Each of 1,500 drives a year needs a facing for the small operating field on its painted steel panel, to hide the panel's loose-fitting holes. The field lies in a window 59 mm wide. From the window's upper left corner, measured right and down, a display of 33.5 × 12.5 mm is centred at 24.8, 14.7; five keys of 3.5 mm stand at 11, 27 and every 7 mm to the right; a 1.8 mm lamp is at 52, 37.5. The panel's opening for the display is 0.5 mm larger all round than the display; its holes are 4.6 mm for the keys and 2.6 mm for the lamp. A socket opening begins 46 mm down. Fingers press the keys daily, in a dry cabinet.

The facing carries no load, so it is thin film: polycarbonate 0.25 mm thick, stuck to the panel. PC stands up to daily touching. A steel-rule die cuts the outline and all openings in one stroke and costs little for a shape this simple.

It measures 54 × 39 mm with 1 mm corners. That leaves 2 mm to the window's edge at the left and top, and it ends 5 mm above the socket opening.

The display's opening has 0.2 mm of play all round, and the key holes are 4.0 mm. Each opening is thus 0.3 mm smaller all round than the panel's, so the film covers the raw edge of the steel while the keys still move freely. The lamp's hole is 2.0 mm.

CAD program (CadQuery, mm):

```python
"""Overlay, seen from the front: x to the right, y up. The window's upper left corner is at (31, 314); the glued face lies on z = 0."""

import cadquery as cq

OVERLAY_X, OVERLAY_Z, OVERLAY_T = (33, 87), (273, 312), 0.25
DISPLAY_AT, DISPLAY = (55.8, 299.3), (33.5, 12.5, 8)
KEYS = [(42 + 7 * k, 287) for k in range(5)]
RUN_LAMP_AT = (83, 276.5)


def span(pair):
    return pair[1] - pair[0]


def middle(pair):
    return sum(pair) / 2


def panel_openings(play):
    return (
        cq.Sketch()
        .push([DISPLAY_AT])
        .rect(DISPLAY[0] + 2 * play, DISPLAY[1] + 2 * play)
        .reset()
        .push(KEYS)
        .circle(1.8 + play)
        .reset()
        .push([RUN_LAMP_AT])
        .circle(0.8 + play)
        .reset()
    )


overlay = (
    cq.Workplane("XY")
    .center(middle(OVERLAY_X), middle(OVERLAY_Z))
    .rect(span(OVERLAY_X), span(OVERLAY_Z))
    .extrude(OVERLAY_T)
    .edges("|Z")
    .fillet(1)
)
openings = cq.Workplane("XY").placeSketch(panel_openings(0.2)).extrude(OVERLAY_T)

result = overlay.cut(openings)
```
